Two coils of different phases share each stator slot of a 310 V motor. Once they are wound, something must close the slot's mouth and keep them apart. Radii are from the motor's axis, widths across the slot's centre plane, in mm.
- Mouth: the slot liner's lips leave a gap 1.3 wide at radius 17.7. They slope outward from it at 68° to the centre plane.
- Coils: a lane 1.3 wide lies between them, out to radius 25.5. Their undersides begin at radius 19.2 to 19.5.
- Slot floor, lined: radius 25.8.
- Guards beyond the core leave 3.7 at radius 18.1. The insulator's wall there stands at radius 25.5.
- Core 70 long; end turns go on past it, but wires cross the rear end 6 beyond the core.
- It goes in endwise from the front. Varnish then soaks the stator.
- 125 °C, no outside load.
- 240,000 a year.

The piece has two jobs, so its section is a T: a head that shuts the mouth and a blade that parts the coils. A constant section 81 mm long with a shaped end moulds well in flame-retardant PA6-GF30, which also insulates.

The head is 3.3 mm wide, inside the 3.7 mm between the guards. Its underside follows the slope of the liner's lips, so it bears on them and covers the gap. The blade is 1.2 mm thick in the 1.3 mm lane. It runs to radius 25.4, within 0.1 mm of the coils' outer edge and still short of the slot's floor and, beyond the core, of the insulator's wall.

Play is 0.05 mm on each face toward the lips and the coils: enough to slide in, and little enough for varnish to fill. The wedge stands 5.5 mm out of each end of the core, just short of the crossing wires. The leading end is chamfered 0.3 mm so that it doesn't catch on wire or liner.

The part in CadQuery (millimetres):

```python
"""Slot wedge. Pushed in after winding. Its head lies on the liner's lips and shuts the slot's mouth; its blade parts the slot's two phases."""

from math import cos, radians, sin
import cadquery as cq

STACK_L = 80  # stacked to height, within half a sheet
SHEET = 0.5
END_SHEETS = 10
CORE_L = STACK_L - 2 * END_SHEETS * SHEET
SLOTS = 12
SLOT_ANGLE = 360 / SLOTS
TOOTH_W = 4.2
SLOT_MOUTH = 2
TIP_R = 17.5  # where the mouth opens into the slot
SHOE_R = 18.2
YOKE_R = 25.7
WINDOW_R = (19, 25.5)  # room for the wire, between the insulator's guards and its wall
COIL_END_R = 25.1
LANE_W = 1.3  # between two coils: the needle's way, and then the wedge's
LINER_T = 0.2
LINER_LIP = 0.3  # past the tooth's tip
LINER_PLAY = 0.1  # the impregnating varnish fills it
WEDGE_HEAD_W = 3.3
WEDGE_PLAY = 0.05  # the varnish fills it
WEDGE_OUT = 5.5  # past each end of the core
WEDGE_LEAD = 0.3


def polar(r, angle):
    return r * cos(radians(angle)), r * sin(radians(angle))


def turned(x, y, angle):
    c, s = polar(1, angle)
    return x * c - y * s, x * s + y * c


def beside_tooth(along, across):
    """A point of the slot that is centred on +x, measured along the next tooth and across from its middle."""
    return turned(along, -across, SLOT_ANGLE / 2)


def slot_corners(play=0):
    """One side of a slot, from its mouth to the middle of its floor."""
    flank, floor = TOOTH_W / 2 + play, YOKE_R - play
    return [(TIP_R + play, SLOT_MOUTH / 2), beside_tooth(SHOE_R + play, flank), beside_tooth(floor, flank), (floor / cos(radians(SLOT_ANGLE / 2)), 0)]


def both_sides(side):
    return [(x, -y) for x, y in side[:-1]] + side[::-1]


def liner_corners():
    """The liner's outer face, which lies on the slot's walls."""
    tip, shoe, *rest = slot_corners(LINER_PLAY)
    lip = cq.Vector(tip) + (cq.Vector(tip) - cq.Vector(shoe)).normalized() * LINER_LIP
    return both_sides([(lip.x, lip.y), shoe, *rest])


lip, shoe = (cq.Vector(corner) for corner in liner_corners()[:-3:-1])
along = (shoe - lip).normalized()
lip += cq.Vector(along.y, -along.x) * (LINER_T + WEDGE_PLAY)
head, blade, under = WEDGE_HEAD_W / 2, LANE_W / 2 - WEDGE_PLAY, WINDOW_R[0] - WEDGE_PLAY
below_coil = lambda y: (under - y * sin(radians(SLOT_ANGLE / 2))) / cos(radians(SLOT_ANGLE / 2))
side = [(lip.x, lip.y), (lip.x + (head - lip.y) * along.x / along.y, head), (below_coil(head), head), (below_coil(blade), blade), (COIL_END_R + WEDGE_LEAD, blade)]
wedge = (
    cq.Workplane("XY")
    .polyline([(x, -y) for x, y in side] + side[::-1])
    .close()
    .extrude(CORE_L + 2 * WEDGE_OUT)
    .faces("<Z")
    .edges()
    .chamfer(WEDGE_LEAD)
)

result = wedge
```
